Where the floating cable enters a pool robot, a nylon gland needs a neat, firm footing on the white cover.

The gland has an M20 x 1.5 thread, 14 mm long, and a round flange of 31 mm. The cover offers a level seat in a round recess of 46.6 mm, with a 20.4 mm hole in a wall 3 mm thick. A locknut 6 mm thick tightens from below. The cable may lean to any side, which tips the gland; its lengthwise haul is caught elsewhere. Sun, chlorinated water, 20,000 a year.

The gland alone would press on a ring of 31 mm. This flange widens the footing to 46 mm, which fills the recess with 0.3 mm all round, so a leaning cable tips the gland less easily.

Thickness is limited by the thread: 14 mm less the 3 mm wall and the 6 mm nut leaves 5. I use 4 mm, so the nut engages fully. The top is flat out to 32 mm across, just beyond the gland's flange, and then falls to 3 mm at the rim.

The bore is 20.4 mm, like the cover's. It is a plain ring in ASA, for the sun, moulded without slides.

The part in CadQuery (millimetres):

```python
"""Cable flange."""

import cadquery as cq

ENTRY_D = 46
ENTRY_T = 4

flange = (
    cq.Workplane("XZ")
    .polyline([
        (10.2, 0),
        (ENTRY_D / 2, 0),
        (ENTRY_D / 2 - 0.5, ENTRY_T - 1),
        (16, ENTRY_T),
        (10.4, ENTRY_T),
    ])
    .close()
    .revolve(360, (0, 0, 0), (0, 1, 0))
    .edges(cq.selectors.RadiusNthSelector(-2))
    .fillet(2)
)

result = flange
```
